We need the upper part of the sealed box in a pool robot that works 2.5 m deep. Measure up from its joint with a flat lid below, and out from its centre. It holds a battery of 111 x 72 x 18.5 mm, centred 29 mm up and 10 mm off the middle, away from the glands, and two motors, 35.8 mm across, back to back on one axis 69 mm up. Each motor comes on a cap that bears 46 mm out, with a 40.3 mm spigot, a 40 x 2 mm O-ring and four screws on a 29 mm radius. The robot's shell takes it at four points, 30 mm along and 50 mm across from the centre, 58 mm up. Two M12 cable glands enter one end wall, 42 mm each side and 22 mm up. It's opened for service, and we make 30,000 a year.

The battery sets the inside width of about 117 mm; the length of 97 mm leaves room beside it for the glands. Only the motors need more height, so the box is low, with a round vault of 21.5 mm radius over them.

PC-ABS is tough and holds its shape for the seals. Walls are 2.4 mm. At 2.5 m the water presses with 0.0245 MPa, and the end wall, some 42 mm high, sees 0.5 x 0.0245 x (42/2.4)² = 3.8 MPa.

The joint has a 2.25 mm deep groove for a 3 mm cord, a quarter squeezed, and 12 screw bosses outside it, each tied to the wall by a rib. No screw hole passes into the dry room.

A collar at each end takes a motor cap. Its seat leaves the O-ring about 1.6 mm, a squeeze of a fifth. Each end needs a slide for these bores, and the gland holes need side pins. Ribs under the ceiling locate the battery.

The model, in CadQuery:

```python
"""Pod body. z counts from the pool floor: the joint with the lid lies at POD_Z = 66. x points to the end wall with the glands."""

import math
import cadquery as cq

WALL = 2.4
DRAFT = 1
PANEL_HOLE = 12.2
PUMP_Z = 135
POD_X, POD_Y, POD_CORNER, POD_TOP, POD_DRAFT, VAULT_X, VAULT_R = 48, 58, 6, 108.5, 0.6, 37, 21.5
LID_Z = 62.8
LID_WALL = 3.2
POD_Z = LID_Z + LID_WALL
GASKET_OUT = 3.6
GROOVE_DEPTH = 2.25
GROOVE_WIDTH = 3.9
FLANGE_OUT, LID_BOSS = 12.6, 11.5
LID_SCREWS = [(s * (POD_X + 9), y) for s in (1, -1) for y in (-42, 0, 42)] + [(x, s * (POD_Y + 9)) for s in (1, -1) for x in (-36, 0, 36)]
POD_POSTS, POD_POST_Z = [(x, y) for x in (-30, 30) for y in (-50, 50)], 124
CAP_X = 46
CAP_SCREW_R = 29
PACK_X, PACK_Z, CELL_D, CELL_LENGTH = -12, 94.8, 18.5, 68
GLAND_Y = 42
GLAND_Z = 88
PILOT_D = 2.3
BOSS_D = 6.2


def tapered(x0, x1, y0, y1, z0, z1, corner=0.0, draft=DRAFT):
    """A block of these sizes at z0 that narrows toward z1 by its draft (a negative draft widens it)."""
    # drawn at its wide end
    more = (z1 - z0) * math.tan(math.radians(max(-draft, 0)))
    base, way = (z0, 1) if draft > 0 else (z1, -1)
    outline = cq.Sketch().rect(abs(x1 - x0) + 2 * more, abs(y1 - y0) + 2 * more)
    if corner:
        outline = outline.vertices().fillet(corner + more)
    plane = cq.Plane(((x0 + x1) / 2, (y0 + y1) / 2, base), (1, 0, 0), (0, 0, way))
    return cq.Workplane(plane).placeSketch(outline).extrude(z1 - z0, taper=abs(draft))


def post(x, y, z0, z1, d, draft=0.6):
    """A round boss or core pin, d across at z0, that narrows toward z1 by its draft."""
    less = abs(z1 - z0) * math.tan(math.radians(draft))
    cone = cq.Solid.makeCone(d / 2, d / 2 - less, abs(z1 - z0), cq.Vector(x, y, z0), cq.Vector(0, 0, math.copysign(1, z1 - z0)))
    return cq.Workplane(obj=cone)


def turned(points):
    """A solid of revolution about z from its half section (r, z)."""
    return cq.Workplane("XZ").polyline(points).close().revolve(360, (0, 0, 0), (0, 1, 0))


def pilot(x, y, z0, z1):
    """The cored hole for a thread-forming screw, with a lead-in at z0."""
    way, r = math.copysign(1, z1 - z0), PILOT_D / 2 + 0.05
    return turned([(0, -way * 0.2), (r + 0.5, -way * 0.2), (r, way * 0.4), (r - abs(z1 - z0) / 100, z1 - z0), (0, z1 - z0)]).translate((x, y, z0))


def prism(points, half):
    """A section (x, z) drawn out from y = -half to y = half."""
    return cq.Workplane("XZ", origin=(0, half, 0)).polyline(points).close().extrude(2 * half)


def at_ends(shape):
    return shape.union(shape.rotate((0, 0, 0), (0, 0, 1), 180))


CAP_HOLES = [(CAP_SCREW_R * math.cos(math.radians(a)), CAP_SCREW_R * math.sin(math.radians(a))) for a in (45, 135, 225, 315)]
SPIGOT_D = 40.3


def on_pump(shape, x):
    """Puts a shape on a pump's axis; its z points out along it, x down."""
    return cq.Workplane(obj=shape.val().moved(cq.Location(cq.Vector(x, 0, PUMP_Z), cq.Vector(0, 1, 0), 90)))


def pod_plan(out, z0, z1, draft=DRAFT):
    return tapered(-POD_X - out, POD_X + out, -POD_Y - out, POD_Y + out, z0, z1, corner=POD_CORNER + out, draft=draft)


def vault(r, half, foot):
    """The tunnel in which the motors lie."""
    y, z = r * math.cos(math.radians(1)), PUMP_Z + r * math.sin(math.radians(1))
    wide = r + (PUMP_Z - foot) / 57
    return (
        cq.Workplane("YZ", origin=(-half, 0, 0))
        .moveTo(y, z)
        .threePointArc((0, PUMP_Z + r), (-y, z))
        .lineTo(-wide, foot)
        .lineTo(wide, foot)
        .close()
        .extrude(2 * half)
    )


def gusset(x, y):
    """The rib from the boss of a lid screw to the pod's wall."""
    if abs(x) > POD_X:
        return tapered(math.copysign(POD_X + 1.5, x), x, y - 0.9, y + 0.9, POD_Z, POD_Z + LID_BOSS - 0.5)
    return tapered(x - 0.9, x + 0.9, math.copysign(POD_Y + 1.5, y), y, POD_Z, POD_Z + LID_BOSS - 0.5)


ceiling, flange = POD_TOP - WALL, POD_Z + 4.2
body = pod_plan(WALL + 0.3, POD_Z, POD_TOP, POD_DRAFT)
body = body.cut(at_ends(prism([(VAULT_X, POD_TOP), (VAULT_X + 20, POD_TOP - 0.25), (VAULT_X + 20, POD_TOP + 1)], 70)))  # draft under the collars
body = body.union(vault(VAULT_R + WALL, VAULT_X - 1, POD_TOP - 1))
body = body.union(pod_plan(GASKET_OUT + 3.5, POD_Z, flange)).union(pod_plan(FLANGE_OUT, POD_Z, POD_Z + 2.8))
for x, y in LID_SCREWS:
    body = body.union(post(x, y, POD_Z, POD_Z + LID_BOSS, BOSS_D + 0.2)).union(gusset(x, y))
for x, y in POD_POSTS:
    body = body.union(post(x, y, POD_POST_Z, POD_TOP - 1, BOSS_D, -0.6))

plate_outline = (
    cq.Sketch()
    .polygon([(-25.6, POD_TOP - 1), (25.6, POD_TOP - 1), (25, PUMP_Z + 25), (-25, PUMP_Z + 25), (-25.6, POD_TOP - 1)])
    .vertices(">Y")
    .fillet(4.5)
)
plate = (
    cq.Workplane("YZ", origin=(VAULT_X - 4, 0, 0))
    .placeSketch(plate_outline)
    .extrude(4)
    .intersect(prism([(VAULT_X - 2.8, POD_TOP - 2), (40, POD_TOP - 2), (40, 165), (VAULT_X - 2.1, 165)], 30))
)
collar = plate.union(on_pump(post(0, 0, CAP_X - VAULT_X, -0.5, 47.6, -0.6), VAULT_X))
for u, v in CAP_HOLES:
    collar = collar.union(on_pump(post(u, v, CAP_X - VAULT_X, -0.5, BOSS_D, -0.6), VAULT_X))
body = body.union(at_ends(collar))

body = body.cut(pod_plan(0.3, POD_Z - 1, ceiling, POD_DRAFT))
body = body.cut(vault(VAULT_R, 50, ceiling - 1).intersect(tapered(2 - VAULT_X, VAULT_X - 2, -30, 30, ceiling - 2, 165, draft=0.6)))

for side in (1, -1):  # ribs that hold the battery in its place
    rear, front, wide = PACK_X - CELL_LENGTH / 2 - 0.25, PACK_X + CELL_LENGTH / 2 + 0.25, 3 * CELL_D + 0.25
    ribs = [(rear - 3, rear, side * 27, side * 28.4), (front, front + 1.4, side * 30, side * 52), *((x, x + 1.4, side * wide, side * (wide + 3.5)) for x in (PACK_X - 20, PACK_X + 20))]
    for rib in ribs:
        body = body.union(tapered(*rib, PACK_Z - 4, ceiling + 1, draft=-0.6))

groove = pod_plan(GASKET_OUT + GROOVE_WIDTH / 2 + 0.05, POD_Z - 0.5, POD_Z + GROOVE_DEPTH, 2).cut(
    pod_plan(GASKET_OUT - GROOVE_WIDTH / 2 - 0.05, POD_Z - 0.6, POD_Z + 3, -2)
)
body = body.cut(groove)

gland_holes = (
    cq.Workplane("YZ", origin=(POD_X - 1, 0, 0))
    .pushPoints([(side * GLAND_Y, GLAND_Z) for side in (1, -1)])
    .circle(PANEL_HOLE / 2)
    .extrude(6)
)
body = body.cut(gland_holes)

bore = turned([(0, -16), (SPIGOT_D / 2 + 0.1, -16), (SPIGOT_D / 2 + 0.25, -2.9), (21.7, -2.9), (21.75, -0.5), (22.4, 0.1), (0, 0.1)])
for tool in [bore, *(pilot(u, v, 0, -8.95) for u, v in CAP_HOLES)]:
    body = body.cut(at_ends(on_pump(tool, CAP_X)))
for x, y in LID_SCREWS:
    body = body.cut(pilot(x, y, POD_Z, POD_Z + LID_BOSS + 0.5))
for x, y in POD_POSTS:
    body = body.cut(pilot(x, y, POD_POST_Z, POD_TOP + 0.5))

result = body
```
